- The fixed friction face of a spring-applied holding brake in a servo motor.
- Datum: the face that the friction disc presses on.
- Disc: rubs between 38 and 50 mm diameter with 323 N. A boss of 36.4 mm on it reaches 2.8 mm past the datum and turns at 3,000 rpm.
- Support: three spacers of 6 mm outside diameter, on a 57 mm circle at 40°, 160° and 280°, with M3 screws through them from the far side.
- Potted windings begin 4 mm past the datum; nothing may touch them.
- The surrounding bore is 72 mm.
- Friction torque on this face: about 2.5 N m.
- Dry, warm and dusty; rust would make the disc stick.
- Annual need: 3,000.

Little depth is available: 4 mm for the plate, its screw heads and a running gap. The plate is 2.8 mm thick and its screws are countersunk, so 1.2 mm stays free before the windings.

It is laser cut from S235, which needs no die at this volume. The friction face is ground flat for even contact, and zinc plating keeps rust from gripping the disc.

The 38 mm bore matches the inner edge of the rubbing ring and clears the turning boss by 0.8 mm. The outside is 66 mm. That leaves 1.1 mm of metal outside each 6.72 mm countersink and 3 mm to the surrounding bore. Friction of 2.5 N m puts only 2.5 / 0.0285 / 3 = 29 N on each screw point.

The part in FreeCAD (millimetres):

```python
"""Brake plate. Origin: the countersunk face. The friction face, which is the brief's datum, lies at z = 2.8, and "past the datum" is toward -z."""

import math
import FreeCAD as App
import Part
from FreeCAD import Vector

CLEARANCE = {3: 3.4, 4: 4.5, 5: 5.5, 6: 6.6, 8: 9}
SUNK_HEAD = 6.72  # ISO 10642 M3
BRAKE_CIRCLE = 57
LINING_BORE = 38
FIXED_PLATE = 2.8
FIXED_PLATE_D = 66
GUIDE_ANGLE = 40
SMALL_SCREW = 3


def polar(radius, angle):
    return Vector(radius * math.cos(math.radians(angle)), radius * math.sin(math.radians(angle)), 0)


def on_circle(diameter, count, start=0):
    return [polar(diameter / 2, start + 360 * k / count) for k in range(count)]


GUIDE_SPOTS = on_circle(BRAKE_CIRCLE, 3, GUIDE_ANGLE)


def make_pierced_plate(outside, bore, thickness, holes):
    plate = Part.makeCylinder(outside / 2, thickness)
    plate = plate.cut(Part.makeCylinder(bore / 2, thickness))
    for spot in holes:
        plate = plate.cut(Part.makeCylinder(CLEARANCE[SMALL_SCREW] / 2, thickness, spot))
    return plate


plate = make_pierced_plate(FIXED_PLATE_D, LINING_BORE, FIXED_PLATE, GUIDE_SPOTS)
for spot in GUIDE_SPOTS:
    plate = plate.cut(Part.makeCone(SUNK_HEAD / 2, 0, SUNK_HEAD / 2, spot))

result = plate
Part.show(result)
```
